Make a seat for a rod magnet, 8 mm in diameter and 16 mm long, that keeps a steel door shut on a rack's cable duct and also serves as the door's closed stop. Taking the rod's middle as datum (x towards the door, rod along y, z up, mm), it enters from the front through a slot 24 wide in a 1.5 thick steel lip with its front face at x 1.2; the slot's sill is at z -5.25, and a top wall, underside at z 3.6, ends at x -2.55; the shut door's back stands at x 4.2 up to z -3, then bends forward to lean 20 degrees, passing 4.75 from the rod's axis. The door pulls with 4 N and is sometimes slammed, the steel carries 0.08 of paint on each face, plastics must be UL 94 V-0, and 8,000 a year are wanted, fitted without tools.

Fitting without tools at 8,000 a year suits a snap-in moulding in PA6 V0. The mould parts at the rod's axis, so the half-round trough needs no slides; the sides have 0.5 degrees of draft.

Ears 3 mm thick reach 3 mm past the slot on each side. They fill the space between lip and door, so a slam goes into the steel and not the rod.

Two wings, 8 mm long and about 1 mm thick, spring out 0.6 mm past the slot's edges behind the lip. Going in, they strain by about 1.5 x 1 x 0.6 / 8² = 1.4 %. Their tips stand 0.6 mm behind the lip, to leave room for paint.

The trough has a 4.05 mm radius, which leaves 0.05 mm for glue. Its front wall thins to 0.6 mm to keep the rod close to the door. The back wall rises to 0.2 mm under the top wall, so the holder can lift no more than 0.4 mm off its sill.

The model, in FreeCAD:

```python
"""Magnet holder. The origin is the middle of the rod. The cover's blow goes through the ears into the lip, its pull through the wings."""

import FreeCAD as App
import Part
from FreeCAD import Vector
from math import cos, radians, sin, tan

U = 44.45
HEIGHT = 2 * U - 0.8
SHEET = 1.5
BEND_R = 1.5 * SHEET  # the least for the duct's steel
OUTER_R = BEND_R + SHEET
DEPTH = 90  # to the cover's face; 92 over the flare
COVER_X = DEPTH - SHEET
TOP_DEPTH = 85.5
FLARE_Z = 80
FLARE_ANGLE = 20
MAGNET_D = 8
MAGNET_L = 16
MAGNET_Z = 83
MAGNET_R = MAGNET_D / 2
SEAT_L = 24
GLUE, PLAY = 0.05, 0.2  # round the rod; in the slot, with room for the coat
WALL, FRONT_WALL, DRAFT = 1, 0.6, 0.5
RELIEF = 0.1  # the flare clears the holder, so the cover lands below the rod
EAR, SHOULDER = 3, 0.6  # on the lip's face, and into its slot
WING_L, WING_R, BARB = 8, 0.4, 0.6  # the snap arms
WING_PLAY = 0.6  # behind the lip, for its coat and for the arm's tip, which moves forward as it bends
TROUGH_R, TROUGH_L = MAGNET_R + GLUE, MAGNET_L + 2 * GLUE
HOLDER_H = TROUGH_R + WALL  # below the rod's axis
FLARE = radians(FLARE_ANGLE)
KNEE_Z = FLARE_Z + OUTER_R * tan(FLARE / 2) + RELIEF / tan(FLARE) / cos(FLARE)  # where the holder's face starts to lean
LEAN = (MAGNET_Z - KNEE_Z) * tan(FLARE)
HOLDER_FRONT = (TROUGH_R + FRONT_WALL) / cos(FLARE)
MAGNET_X = COVER_X + LEAN - HOLDER_FRONT

lip, slot, cheek = TOP_DEPTH - MAGNET_X, SEAT_L / 2, TROUGH_L / 2 + WALL
tip = lip - SHEET - WING_PLAY
root, front = tip - WING_L, HOLDER_FRONT - RELIEF
half = [
    (front, slot + EAR), (lip, slot + EAR),  # ear
    (lip, slot - PLAY), (lip - SHOULDER, slot - PLAY), (lip - SHOULDER, cheek),  # shoulder
    (root, cheek), (root, cheek + WALL), (tip, slot + BARB - WALL), (tip, slot + BARB),  # wing
    (root - WALL, cheek + 2 * WALL), (root - WALL, cheek - WALL), (-HOLDER_H, cheek - WALL),
]
points = [Vector(x, y, 0) for x, y in half + [(x, -y) for x, y in reversed(half)]]
edges = []
start = points[0]
for before, corner, after in zip(points, points[1:], points[2:] + points[:1]):
    if abs(corner.x - root) < 1e-4:
        # Round the wing's root
        back_dir = (before - corner).normalize()
        next_dir = (after - corner).normalize()
        angle = back_dir.getAngle(next_dir) / 2
        arc_start = corner + back_dir * (WING_R / tan(angle))
        arc_end = corner + next_dir * (WING_R / tan(angle))
        arc_mid = corner + (back_dir + next_dir).normalize() * (WING_R / sin(angle) - WING_R)
        edges.append(Part.LineSegment(start, arc_start).toShape())
        edges.append(Part.Arc(arc_start, arc_mid, arc_end).toShape())
        start = arc_end
    else:
        edges.append(Part.LineSegment(start, corner).toShape())
        start = corner
edges.append(Part.LineSegment(start, points[0]).toShape())
plan = Part.Wire(edges)
# The draft narrows the holder downwards, with sharp corners
base = plan.makeOffset2D(-HOLDER_H * tan(radians(DRAFT)), join=2)
base.translate(Vector(0, 0, -HOLDER_H))
holder = Part.makeLoft([plan, base], True, True)

# The back wall rises to the duct's top, and keeps the holder on its sill
back_h = HEIGHT - SHEET - PLAY - MAGNET_Z
inset = back_h * tan(radians(DRAFT))
back = Part.makeWedge(
    -HOLDER_H, 0, -MAGNET_L / 2, -MAGNET_L / 2 + inset, -HOLDER_H + inset,
    WALL - HOLDER_H, back_h, MAGNET_L / 2, MAGNET_L / 2 - inset, WALL - HOLDER_H - inset,
)
back.rotate(Vector(0, 0, 0), Vector(1, 0, 0), 90)
holder = holder.fuse(back)

# The face follows the cover
stop = HOLDER_FRONT - LEAN
side = -slot - EAR
cover = Part.Face(Part.makePolygon([
    Vector(stop, side, KNEE_Z - MAGNET_Z),
    Vector(stop, side, -HOLDER_H),
    Vector(HOLDER_FRONT, side, -HOLDER_H),
    Vector(HOLDER_FRONT, side, 0),
    Vector(stop, side, KNEE_Z - MAGNET_Z),
])).extrude(Vector(0, 2 * (slot + EAR), 0))
trough = Part.makeCylinder(TROUGH_R, TROUGH_L, Vector(0, -TROUGH_L / 2, 0), Vector(0, 1, 0))

result = holder.cut(cover).cut(trough)
Part.show(result)
```
